Eight wheel bodies a year are needed for a slow desert rover of about 21 kg. Each is fitted with a rubber sleeve of 154 mm bore and 160 mm outside diameter, cut to the body's width and glued on. It bolts to a hub with a 52 mm flange, a pilot 19.8 mm in diameter and 8 mm long, and four tapped M5 holes on a 40 mm circle. From the flange face there are 31 mm to the rover's side frame, screw heads included. A wheel bears up to 100 N and 9 N m at 10 rpm, on firm sand and gravel.

At 10 rpm and 100 N a plain disc is strong enough, and spokes would only collect sand. I rout it from 18 mm plywood and varnish it. With washers and button heads on the outside it takes up about 22 of the 31 mm.

The disc is 153.8 mm across, which leaves 0.1 mm all round for the glue under the rubber sleeve. The bore is 20 mm, an easy fit on the 19.8 mm pilot, so the hub centres the wheel. Four 5.5 mm holes pass the M5 screws. At peak torque each screw presses with 112 N on 5 × 18 mm of wood, about 1.2 MPa, so no bushes are needed.

Width is the compromise: 18 mm suits firm ground, but it will cut into loose sand.

CAD program (CadQuery, mm):

```python
"""Wheel."""

import cadquery as cq

CLEAR = {3: 3.4, 4: 4.5, 5: 5.5}  # clearance holes by screw size
WHEEL_D = 160
WHEEL_WIDE = 18
TREAD = 3
HUB_CIRCLE = 40
WHEEL_BORE = 20

wheel = (
    cq.Workplane("XY")
    .circle(WHEEL_D / 2 - TREAD - 0.1)
    .circle(WHEEL_BORE / 2)
    .extrude(WHEEL_WIDE)
    .cut(
        cq.Workplane("XY")
        .polarArray(HUB_CIRCLE / 2, 45, 360, 4)
        .circle(CLEAR[5] / 2)
        .extrude(WHEEL_WIDE)
    )
)

result = wheel
```
